Please design the piece that holds a square sensor case on top of a robot.

Datum: the rear edge of the level white seat that it stands on; x forward, z up from the seat. The seat is 28 wide and 16.5 long, with two M3 inserts at x 11, y ±6.

The case is 30 × 30 and 21 deep, with its axis level at z 18 and its back at x 3. Four M3 screws enter it from behind, in a 23 × 23 pattern. The case covers the seat's inserts, so nothing may stand up under it. Its front and right side stay free for the sensor and its lead.

A knock of 30 N can push the sensor straight back along its axis. The piece should be black and look tidy from behind. Indoor use. Twenty robots a year, one on each.

The case must be held from behind and from below, which makes an L: a shelf on the seat and an upright at the back, both 3 mm thick. I print it in PA12 powder and dye it black; nothing needs a tool at 20 a year.

The knock bends the upright at its root, 15 mm below the sensor's axis: 30 × 15 = 450 N·mm over 31.6 × 3² / 6 = 47 mm³ gives 9.5 MPa, well within PA12. On the seat it pulls the two screws with 30 × 18 / 11 = 49 N together.

All six holes are countersunk. In the shelf this lets the case sit flat over the heads, and in the upright it leaves a smooth back. The piece is 31.6 wide, 0.8 more than the case on each side, and its upper corners are rounded to 1.5. The shelf runs 21.5 forward and supports most of the case's depth.

CAD program (OpenSCAD, mm):

```openscad
// Sensor bracket. Drawn where it stands on the robot: the origin lies on the floor under the middle of the wheel axle, and the seat's rear edge at x 67.5, z 157.

$fn = 96;
eps = 0.01;

SIDES = [1, -1];  // left, right
M3_FREE = 3.4;
M3_CSK = 6.8;
SENSOR_Z = 175;
SENSOR_SEAM_X = 81;
SENSOR_W = 30;
SENSOR_HALF = 10.5;
SENSOR_CORNER = 1.5;
SENSOR_SCREW_PITCH = 23;
SENSOR_BACK_X = SENSOR_SEAM_X - SENSOR_HALF;
BRACKET_T = 3;
BRACKET_FRONT = 89;
SHELF_Z = SENSOR_Z - SENSOR_W / 2 - BRACKET_T;
SADDLE_SCREW_X = 78.5;
SADDLE_SCREW_Y = 6;

back = SENSOR_BACK_X - BRACKET_T;
top = SENSOR_Z + SENSOR_W / 2;
width = SENSOR_W + 1.6;

module upright() {
    translate([back, 0, 0])
        rotate([90, 0, 90])
            linear_extrude(BRACKET_T)
                hull() {
                    translate([-width / 2, SHELF_Z])
                        square([width, top - SHELF_Z - SENSOR_CORNER]);
                    for (s = SIDES)
                        translate([s * (width / 2 - SENSOR_CORNER), top - SENSOR_CORNER])
                            circle(SENSOR_CORNER);
                }
}

module shelf() {
    translate([back, -width / 2, SHELF_Z])
        cube([BRACKET_FRONT - back, width, BRACKET_T]);
}

// 90 degree countersunk hole, head at z 0, going down
module countersunk_hole() {
    sink = (M3_CSK - M3_FREE) / 2;
    translate([0, 0, -BRACKET_T - eps])
        cylinder(h = BRACKET_T + 2 * eps, r = M3_FREE / 2);
    translate([0, 0, -sink])
        cylinder(h = sink + eps, r1 = M3_FREE / 2, r2 = M3_CSK / 2 + eps);
}

difference() {
    union() {
        upright();
        shelf();
    }
    for (y = SIDES, z = SIDES)
        translate([back, y * SENSOR_SCREW_PITCH / 2, SENSOR_Z + z * SENSOR_SCREW_PITCH / 2])
            rotate([0, -90, 0])
                countersunk_hole();
    for (s = SIDES)
        translate([SADDLE_SCREW_X, s * SADDLE_SCREW_Y, SHELF_Z + BRACKET_T])
            countersunk_hole();
}
```
